Lower half of a hinged box for 100 microscope slides. Datum: centre of the rim plane; x lengthwise, y rearward, z up; mm.

- Slides: 75 to 76.2 x 25 to 26 x 1.0 to 1.2, each held separately, on a 1 mm soft liner. An index card closes the space at z = 9.55.
- Lid: 208 x 162 outside, 205 x 159 inside. Notches 12 wide, 7.5 high at x = ±84. Pins of 2 diameter, axis y = 84, z = 3.6.
- Clasp plate: 34 x 13.2, back at y = -83.5, centred at z = -8. Rivets of 2.5 at x = ±13.5; 4 mm tails seat at y = -78.6, set from inside.
- Clasp spring: 10 wide, z = -13.3 to -2.1, reaching 3.55 behind the plate; pushes 30 N.
- Box below: corner ribs 1.8 high, inner outline 184 x 138.
- Stack load 63 N; 0 to 60 °C; ethanol wipes.
- 100,000 a year.

Two rows of 50 slides on their long edges fit the outline at a 4 mm pitch. At 100,000 a year, I mould the tray in ABS with its ribs in one piece.

Ribs 15 mm high leave slots about 1.7 mm wide at the wall and 2.2 mm at the tips. The floor lies 18.9 mm below the rim, so a 26 mm slide on its liner clears the card by about 1.4 mm. Four ribs near the rivets stop at 8 mm, below the setting punch.

A chamfered lip, 2 mm high, enters the lid with 0.2 mm of clearance. Posts 11.4 mm wide leave 0.3 mm a side in the notches, and their 2.2 mm bores let the pins turn.

The front pad stands 2.5 mm proud. With the wall behind, it takes the 3.55 mm spring pocket and still leaves about 1.7 mm. Channels about 0.35 mm deep sink the rivet tails and run out at the rim, so the core can draw. Feet 1 mm high sit inside the ribs below.

The part in FreeCAD (millimetres):

```python
"""Base. Here z = 0 lies under the feet, and the rim plane, the brief's datum, is at z = 21.5."""

import math

import FreeCAD as App
import Part
from FreeCAD import Vector

LENGTH, WIDTH, CORNER_R, EDGE_R = 208, 162, 3, 1
DRAFT, INNER_DRAFT, POCKET_DRAFT, STACK_DRAFT = 1, 0.5, 2, 5
FOOT_H = 1
BASE_H, BASE_WALL, LIP_T, LIP_H, LIP_END, LIP_LEAD = 20.5, 2.7, 1, 2, 73, 0.4
FLOOR_T = 1.6
ROOT_R, BAY_R = 0.3, 0.7
RIM = FOOT_H + BASE_H
FLOOR = FOOT_H + FLOOR_T
INNER_X, INNER_Y = LENGTH / 2 - BASE_WALL, WIDTH / 2 - BASE_WALL
SLOTS, PITCH, DIVIDER_T = 50, 4, 1.6
RIB_ROOT, RIB_TIP, RIB_DEPTH, RIB_H, RIB_R = 2.3, 1.8, 6.5, 15, 0.7
LOW_RIB_H = 8  # two ribs behind each rivet end under its setting punch
ROW_Y = (INNER_Y + DIVIDER_T / 2) / 2
STACK_X = 95.5
STACK_Y = 72.5
STACK_LEG = 21
STACK_W = 3.5
STACK_R = 7
FOOT_W, FOOT_PLAY = 2, 0.5  # the feet nest in the ribs of the box below
HINGE_X = 84
HINGE_Y = 84
HINGE_UP = 3.6
POST_W, POST_H, BARREL_R = 11.4, 7.2, 2.6
POST_BORE = 2.2
PAD_W = 36.5
PAD_T = 2.5
BASE_PAD_H = 15.4
PANEL_W, PANEL_H, PANEL_T = 41.5, 16.5, 0.3
PAD_Y = -WIDTH / 2 - PAD_T
PIVOT_Z, PIVOT_OUT = 10.3, 3
PLATE_H = 13.2
PLATE_TOP = 9.8
PLATE_T = 0.8
PLATE_R = 1.5
PLATE_MID = PLATE_TOP - PLATE_H / 2
HOUSING_W = 12.4
RIVET_X = 13.5
RIVET_HOLE = 2.6
CHANNEL_W, CHANNEL_DEPTH = 5, 0.3  # the tail lies sunk in the wall, clear of the slide's end
LOOP_T = 1.5
LEAF_T = 0.4
LEAF_R = 2.5
LEAF_PLAY = 0.3
LEAF_Y = 6.2  # centre of its bend
LEAF_BACK = 8.3
POCKET_W, POCKET_L = HOUSING_W - 2 * PLATE_T, LEAF_BACK + LEAF_R + LEAF_T + 2 * LEAF_PLAY
POCKET_TOP = LEAF_Y + LEAF_R + LEAF_T + LEAF_PLAY
POCKET_DEPTH = 2 * (LEAF_R + LEAF_T) + LOOP_T / 2 - PIVOT_OUT
TINY = 0.01


def drafted(outline, height, draft):
    """A drafted block on z = 0; outline(inset) gives its wire, a negative height goes down."""
    end = outline(abs(height) * math.tan(math.radians(draft)))
    return Part.makeLoft([outline(0), end.translated(Vector(0, 0, height))], True, True)


def rounded_rectangle(length, width, radius, inset=0):
    """Outline of a rectangle with round corners, centred on the origin."""
    x, y = length / 2 - radius, width / 2 - radius
    arcs = [Part.makeCircle(radius - inset, Vector(cx, cy, 0), Vector(0, 0, 1), start, start + 90)
            for cx, cy, start in ((x, y, 0), (-x, y, 90), (-x, -y, 180), (x, -y, 270))]
    edges = []
    for arc, following in zip(arcs, arcs[1:] + arcs[:1]):
        edges += [arc, Part.makeLine(arc.Vertexes[-1].Point, following.Vertexes[0].Point)]
    return Part.Wire(edges)


def rectangle(width, low, length, inset=0):
    """Outline of a rectangle that is centred in x and starts at y = low."""
    x, y1, y2 = width / 2 - inset, low + inset, low + length - inset
    return Part.makePolygon([Vector(-x, y1, 0), Vector(x, y1, 0), Vector(x, y2, 0), Vector(-x, y2, 0), Vector(-x, y1, 0)])


def corner_rib(play, width, inset=0):
    """Outline of an L-shaped rib, set in from the outline of the lid's stacking ribs."""
    cx, cy = STACK_X - STACK_R, STACK_Y - STACK_R
    end_x, end_y = STACK_X - STACK_LEG + inset, STACK_Y - STACK_LEG + inset
    outer = STACK_R - play - inset
    inner = STACK_R - play - width + inset
    k = math.sqrt(0.5)
    p1, p2 = Vector(cx + outer, end_y, 0), Vector(cx + outer, cy, 0)
    p3, p4 = Vector(cx, cy + outer, 0), Vector(end_x, cy + outer, 0)
    p5, p6 = Vector(end_x, cy + inner, 0), Vector(cx, cy + inner, 0)
    p7, p8 = Vector(cx + inner, cy, 0), Vector(cx + inner, end_y, 0)
    return Part.Wire([
        Part.makeLine(p1, p2),
        Part.Arc(p2, Vector(cx + k * outer, cy + k * outer, 0), p3).toShape(),
        Part.makeLine(p3, p4),
        Part.makeLine(p4, p5),
        Part.makeLine(p5, p6),
        Part.Arc(p6, Vector(cx + k * inner, cy + k * inner, 0), p7).toShape(),
        Part.makeLine(p7, p8),
        Part.makeLine(p8, p1),
    ])


def hinge_block(width, height):
    """A drafted block that stands on z = 0 across the rear wall and the hinge's axis."""
    return drafted(lambda inset: rectangle(width, INNER_Y, 2 * POST_H, inset), height, INNER_DRAFT)


def barrel(root):
    """Side view of a hinge post: from the rim's outer edge round the pin and back to the wall."""
    def tangent(y, z, side):
        """Angle on the barrel where the tangent from (y, z) touches it."""
        dy, dz = y - HINGE_Y, z - HINGE_UP
        return math.atan2(dz, dy) + side * math.acos(BARREL_R / math.hypot(dy, dz))

    def on_barrel(angle):
        return Vector(0, HINGE_Y + BARREL_R * math.cos(angle), HINGE_UP + BARREL_R * math.sin(angle))

    low, high = on_barrel(tangent(WIDTH / 2, 0, 1)), on_barrel(tangent(root, POST_H, -1))
    lines = Part.makePolygon([high, Vector(0, root, POST_H), Vector(0, root, 0), Vector(0, WIDTH / 2, 0), low])
    arc = Part.Arc(low, on_barrel(0), high).toShape()
    return Part.Face(Part.Wire(lines.Edges + [arc]))


def comb_rib(height, extra=0):
    """One rib, pointing along +y from its wall; the round top leads the slide in."""
    root, tip = (RIB_ROOT + extra) / 2, (RIB_TIP + extra) / 2
    slope = (root - tip) / (RIB_DEPTH + 0.5)

    def outline(inset):
        y1, y2 = -0.5 + inset, RIB_DEPTH - inset
        side = inset * math.hypot(1, slope)
        x1, x2 = root - slope * inset - side, tip + slope * inset - side
        return Part.makePolygon([Vector(-x1, y1, 0), Vector(x1, y1, 0), Vector(x2, y2, 0), Vector(-x2, y2, 0), Vector(-x1, y1, 0)])

    rib = drafted(outline, height, INNER_DRAFT)
    return rib.makeFillet(RIB_R, [e for e in rib.Edges if e.CenterOfMass.z > height - TINY and e.CenterOfMass.y > 0])


rib, low_rib, end_rib = comb_rib(RIB_H), comb_rib(LOW_RIB_H), comb_rib(RIB_H, PITCH / 2)

base = drafted(lambda inset: rounded_rectangle(LENGTH, WIDTH, CORNER_R, inset), -BASE_H, DRAFT)
base = base.makeFillet(EDGE_R, [e for e in base.Edges if e.CenterOfMass.z < -BASE_H + TINY])
base = base.translated(Vector(0, 0, RIM))

# two bays with the divider between them
bay = drafted(lambda inset: rounded_rectangle(2 * INNER_X, INNER_Y - DIVIDER_T / 2, BAY_R, inset), FLOOR - RIM, INNER_DRAFT)
bay = bay.makeFillet(ROOT_R, [e for e in bay.Edges if e.CenterOfMass.z < FLOOR - RIM + TINY])
base = base.cut([bay.translated(Vector(0, y, RIM)) for y in (-ROW_Y, ROW_Y)])

# dust lip along the front and the sides; its chamfer leads the lid on
lip = Part.Face(rounded_rectangle(2 * (INNER_X + LIP_T), 2 * (INNER_Y + LIP_T), BAY_R + LIP_T)).extrude(Vector(0, 0, LIP_H))
lip = lip.makeChamfer(LIP_LEAD, [e for e in lip.Edges if e.CenterOfMass.z > LIP_H - TINY])
lip = lip.cut(Part.Face(rounded_rectangle(2 * INNER_X, 2 * INNER_Y, BAY_R)).extrude(Vector(0, 0, LIP_H)))
lip = lip.cut(Part.makeBox(LENGTH, WIDTH, LIP_H, Vector(-LENGTH / 2, LIP_END, 0)))
lip = lip.translated(Vector(0, 0, RIM))

# hinge posts
side = barrel(INNER_Y).translated(Vector(-POST_W, 0, 0)).extrude(Vector(2 * POST_W, 0, 0))
bore = Part.makeCylinder(POST_BORE / 2, 2 * POST_W, Vector(-POST_W, HINGE_Y, HINGE_UP), Vector(1, 0, 0))
post = hinge_block(POST_W, POST_H).common(side).cut(bore)
posts = [post.translated(Vector(x, 0, RIM)) for x in (-HINGE_X, HINGE_X)]

# stepped clasp pad
panel = Part.makeBox(PANEL_W, BASE_WALL - LIP_T + PANEL_T, PANEL_H,
                     Vector(-PANEL_W / 2, -WIDTH / 2 - PANEL_T, RIM - PANEL_H))
pad = Part.makeBox(PAD_W, BASE_WALL - LIP_T + PAD_T, BASE_PAD_H, Vector(-PAD_W / 2, PAD_Y, RIM - BASE_PAD_H))
pad = pad.makeFillet(PLATE_R, [e for e in pad.Edges if e.CenterOfMass.z < RIM - BASE_PAD_H + TINY
                               and abs(e.CenterOfMass.x) > PAD_W / 2 - TINY])
pad = pad.makeFillet(EDGE_R, [e for e in pad.Edges if e.CenterOfMass.y < PAD_Y + TINY
                              and e.CenterOfMass.z < RIM - TINY])
base = base.fuse([lip] + posts + [panel, pad]).removeSplitter()

# the leaf's pocket cores it out
pocket = drafted(lambda inset: rectangle(POCKET_W, 0, POCKET_L, inset), POCKET_DEPTH, POCKET_DRAFT)
pocket.Placement = App.Placement(Vector(0, PAD_Y, PIVOT_Z + POCKET_TOP), App.Rotation(Vector(1, 0, 0), -90))
base = base.cut(pocket)

# rivet holes, each into a channel that runs out on a slope below it
channel = Part.Face(Part.makePolygon([Vector(-CHANNEL_W / 2, y, z) for y, z in (
    (0, -CHANNEL_W / 2), (2 * CHANNEL_DEPTH, -CHANNEL_W), (2 * CHANNEL_DEPTH, BASE_H), (0, BASE_H), (0, -CHANNEL_W / 2),
)])).extrude(Vector(CHANNEL_W, 0, 0))
for x in (-RIVET_X, RIVET_X):
    place = App.Placement(Vector(x, -INNER_Y - CHANNEL_DEPTH, PIVOT_Z + PLATE_MID),
                          App.Rotation(Vector(1, 0, 0), INNER_DRAFT))
    base = base.cut(channel.transformed(place.toMatrix()))
    base = base.cut(Part.makeCylinder(RIVET_HOLE / 2, PAD_T + BASE_WALL,
                                      Vector(x, PAD_Y, PIVOT_Z + PLATE_MID), Vector(0, 1, 0)))

# feet
foot = drafted(lambda inset: corner_rib(STACK_W + FOOT_PLAY, FOOT_W, inset), -FOOT_H, STACK_DRAFT)
feet = [foot, foot.mirror(Vector(0, 0, 0), Vector(1, 0, 0))]
feet += [f.mirror(Vector(0, 0, 0), Vector(0, 1, 0)) for f in feet]
base = base.fuse([f.translated(Vector(0, 0, FOOT_H)) for f in feet])

# four combs; the end ribs run into the side walls
combs = []
for turn, y in ((0, -INNER_Y), (180, -DIVIDER_T / 2), (0, DIVIDER_T / 2), (180, INNER_Y)):
    wall = App.Placement(Vector(0, y, FLOOR), App.Rotation(Vector(0, 0, 1), turn))
    row = []
    for n in range(1, SLOTS):
        x = (n - SLOTS / 2) * PITCH
        by_rivet = y == -INNER_Y and abs(abs(x) - RIVET_X) < PITCH
        row.append((x, low_rib if by_rivet else rib))
    row += [(x, end_rib) for x in (-(SLOTS + 0.5) * PITCH / 2, (SLOTS + 0.5) * PITCH / 2)]
    for x, shape in row:
        place = wall * App.Placement(Vector(x, 0, 0), App.Rotation())
        combs.append(shape.transformed(place.toMatrix()))
base = base.fuse(combs)

result = base.removeSplitter()
Part.show(result)
```
